Under a robot's turning torso hangs a fixed plate that carries the turn drive. Positions are from the torso's vertical axis.

1. Four posts hold it: 185 mm ahead and 98 mm behind, each 58 mm to both sides. They end in 7 mm spigots, 4 mm long, tapped M5.
2. The gear motor hangs below, 138 mm ahead, with a 32 mm pilot and four M4 screws on a 42 mm square. Its belt needs 6 mm of adjustment.
3. An encoder read head stands 50 mm behind, on two M3 screws 24 mm apart. Its 0.3 mm gap is set by hand.
4. A 10 mm stop dowel stands 68 mm behind and takes 300 N.
5. The slip ring's 30 mm stub has flats 26 mm apart and must not turn.
6. The bay is 172 mm wide.
7. Twenty needed yearly.

Everything here is a flat pattern of holes, so I cut it by laser from 6061-T6 plate, 308 × 140 × 6 mm. The outline, the motor's slots and the stub's window need no better accuracy than that.

The post holes, the read head's holes and the dowel's seat do, because they place the encoder and the stop relative to the torso's axis. They are made on the mill in one set-up.

The motor's pilot slot and its four screw slots are all 6 mm longer than they are wide, so the motor slides straight along the belt to tension it. The window is 26.6 mm across the stub's flats and so keeps it from turning.

Holes of 3.4 mm for the M3 screws leave the read head 0.2 mm each way for setting its gap. The dowel is pressed into a hole of 9.98 mm.

The model, in FreeCAD:

```python
"""Drive plate, with its underside at z = 0; the torso's axis is at x = 60, and ahead is -x."""

import math
import FreeCAD as App
import Part
from FreeCAD import Vector

TURN_X = 60
CLEAR = {3: 3.4, 4: 4.5, 5: 5.5, 6: 6.6, 8: 9}
PIN_TIGHT = 0.02  # the hole of a pressed dowel is reamed this much under its size
STOP_PIN_D = 10
STOP_PIN_SEAT = STOP_PIN_D - PIN_TIGHT


def corners_of(length, width, x=0, y=0):
    return [(x + i * length / 2, y + j * width / 2) for i in (-1, 1) for j in (-1, 1)]


def moved(spots, x=0, y=0):
    return [(a + x, b + y) for a, b in spots]


def belt_centres(length, small, large):
    """Distance between two pulleys of these pitch diameters in a belt of that pitch length."""
    b = length / 2 - math.pi * (small + large) / 4
    return (b + math.sqrt(b * b - (large - small) ** 2 / 2)) / 2


BELT_PITCH = 5
BELT_L = 600
TURN_TEETH = 96
PINION_TEETH = 24
PINION_X = TURN_X - round(belt_centres(BELT_L, *(n * BELT_PITCH / math.pi for n in (PINION_TEETH, TURN_TEETH))), 1)
SLIP_RING_STUB = (30, 58, 26)
DRIVE_PLATE_T = 6
DRIVE_PLATE_X = (-138, 170)
DRIVE_PLATE_W = 140
HANGERS = [(x, s * 58) for x in (-125, 158) for s in (-1, 1)]
HANGER_SPIGOT = (7, 4)
TURN_MOTOR_PILOT = 32
TURN_MOTOR_HOLES = corners_of(42, 42)
TENSION = 6
TURN_STOP_R, READER_X, READER_HOLES = 68, 50, [(0, -12), (0, 12)]


def drill(shape, spots, d):
    return shape.cut([Part.makeCylinder(d / 2, DRIVE_PLATE_T, Vector(x, y, 0)) for x, y in spots])


def rounded(length, width, radius, x=0, y=0):
    box = Part.makeBox(length, width, DRIVE_PLATE_T, Vector(x - length / 2, y - width / 2, 0))
    return box.makeFillet(radius, [e for e in box.Edges if e.BoundBox.ZLength > DRIVE_PLATE_T / 2])


def slots(spots, length, width):
    r = width / 2
    a = length / 2 - r
    solids = []
    for x, y in spots:
        wire = Part.Wire([
            Part.LineSegment(Vector(x - a, y - r, 0), Vector(x + a, y - r, 0)).toShape(),
            Part.Arc(Vector(x + a, y - r, 0), Vector(x + a + r, y, 0), Vector(x + a, y + r, 0)).toShape(),
            Part.LineSegment(Vector(x + a, y + r, 0), Vector(x - a, y + r, 0)).toShape(),
            Part.Arc(Vector(x - a, y + r, 0), Vector(x - a - r, y, 0), Vector(x - a, y - r, 0)).toShape(),
        ])
        solids.append(Part.Face(wire).extrude(Vector(0, 0, DRIVE_PLATE_T)))
    return solids


part = rounded(DRIVE_PLATE_X[1] - DRIVE_PLATE_X[0], DRIVE_PLATE_W, 10, sum(DRIVE_PLATE_X) / 2)
part = part.cut(slots([(PINION_X, 0)], TURN_MOTOR_PILOT + 0.4 + TENSION, TURN_MOTOR_PILOT + 0.4))
part = part.cut(slots(moved(TURN_MOTOR_HOLES, PINION_X), CLEAR[4] + TENSION, CLEAR[4]))
part = part.cut(rounded(SLIP_RING_STUB[0] + 8, SLIP_RING_STUB[2] + 0.6, 2, TURN_X))  # holds the slip ring's stub by its flats
part = drill(part, HANGERS, HANGER_SPIGOT[0])
part = drill(part, moved(READER_HOLES, TURN_X + READER_X), CLEAR[3])
part = drill(part, [(TURN_X + TURN_STOP_R, 0)], STOP_PIN_SEAT)

result = part
Part.show(result)
```
